In a welding robot's elbow, a small motor beside the forearm's axis turns a hollow reducer. We need the wheel on the reducer. Heights run from the end face of the reducer's input shaft toward the motor.
- Input shaft end: 56 mm outside, 38 mm bore, six M4 threads 6 mm deep on a 47 mm circle.
- Pinion: 28 teeth, module 1.5, 20° pressure angle, axis 66 mm away. Its teeth lie between 18.5 and 31.5 mm.
- A fixed tube of 35 mm outside diameter runs through the wheel. Its 56 mm flange begins at 36.5 mm.
- The room round the wheel is 105 mm across.
- Pinion torque 0.64 N m, peak 1.9 N m; the wheel turns at up to 2,500 rpm, reversing, in grease.
- Annual quantity 200.

The pinion does not reach down to the reducer, so the wheel has to come up to it. I make the wheel and its long hub in one piece; a separate spacer would add a joint that can run out.

Centres of 66 mm give 60 teeth, 93 mm over the tips. They fill the 12 mm from 18.5 to 30.5 mm. Below them the hub is only 64 mm across, which saves inertia and lets the hob run out freely.

The hub is centred by a 56 mm recess, 2 mm deep, that fits over the shaft end. Six 4.5 mm holes run the full length for long M4 screws, whose 4 mm heads stop 2 mm short of the fixed flange. The 38 mm bore clears the tube by 1.5 mm.

Peak tooth force is only 1.9 / 0.021 = 90 N. Constant reversing still wears teeth, so it is 16MnCr5, hobbed and case-hardened, with the centring ground.

The part in CadQuery (millimetres):

```python
"""Roll gear."""

import math
import cadquery as cq

CLEAR = {3: 3.4, 4: 4.5, 5: 5.5, 6: 6.6, 8: 9, 10: 11, 12: 13.5, 16: 18}  # ISO 273 medium hole, but for M16, which has 17.5 there
ROLL_BORE = 38
ROLL_INPUT_D = 56
ROLL_INPUT_PCD = 47
MODULE, BACKLASH = 1.5, 0.1
ROLL_TEETH = (60, 28)
GEAR_FACE = 12


def involute_half(teeth, radius, thinned=BACKLASH):
    """Half the angle that a tooth takes at that radius."""
    pressure = math.radians(20)
    at = math.acos(min(1, MODULE * teeth / 2 * math.cos(pressure) / radius))
    return (math.pi / 2 - thinned / MODULE) / teeth + math.tan(pressure) - pressure - math.tan(at) + at


def tip_radius(teeth):
    return MODULE * (teeth / 2 + 1)


def tooth_gaps(teeth, z0, z1):
    """All that the hob takes out of the blank; a tooth stands on +x."""
    root, top = MODULE * (teeth / 2 - 1.25), tip_radius(teeth) + 0.2
    radii = [root + 0.3 + (top - root - 0.3) * k / 5 for k in range(6)]

    def spot(r, angle):
        return (r * math.cos(angle), r * math.sin(angle))

    pitch, foot = 2 * math.pi / teeth, involute_half(teeth, radii[0]) + 0.25 / root
    near = [spot(r, involute_half(teeth, r)) for r in radii]
    far = [spot(r, pitch - involute_half(teeth, r)) for r in radii]
    gap = (
        cq.Workplane("XY")
        .moveTo(*near[0])
        .spline(near[1:], includeCurrent=True)
        .lineTo(*far[-1])
        .spline(far[-2::-1], includeCurrent=True)
        .lineTo(*spot(root, pitch - foot))
        .lineTo(*spot(root, foot))
        .close()
        .extrude(z1 - z0)
        .val()
    )
    return cq.Workplane("XY", origin=(0, 0, z0)).polarArray(0, 0, 360, teeth).eachpoint(lambda loc: gap.moved(loc))


RECESS = 2  # a wheel's centring on its reducer's input
ROLL_GEAR_L = 30.5
ROLL_GEAR_PROFILE = [(ROLL_INPUT_D / 2 + 0.5, -RECESS), (32, -RECESS), (32, ROLL_GEAR_L - GEAR_FACE), (tip_radius(ROLL_TEETH[0]), ROLL_GEAR_L - GEAR_FACE),
                     (tip_radius(ROLL_TEETH[0]), ROLL_GEAR_L), (ROLL_BORE / 2, ROLL_GEAR_L), (ROLL_BORE / 2, 0), (ROLL_INPUT_D / 2, 0), (ROLL_INPUT_D / 2, 0.5 - RECESS)]

gear = cq.Workplane("XZ").polyline(ROLL_GEAR_PROFILE).close().revolve(360, (0, 0), (0, 1))
gear = gear.cut(tooth_gaps(ROLL_TEETH[0], ROLL_GEAR_L - GEAR_FACE, ROLL_GEAR_L))
gear = (
    gear.faces(">Z")
    .workplane(origin=(0, 0, ROLL_GEAR_L))
    .polarArray(ROLL_INPUT_PCD / 2, 0, 360, 6)
    .hole(CLEAR[4])
)

result = gear
```
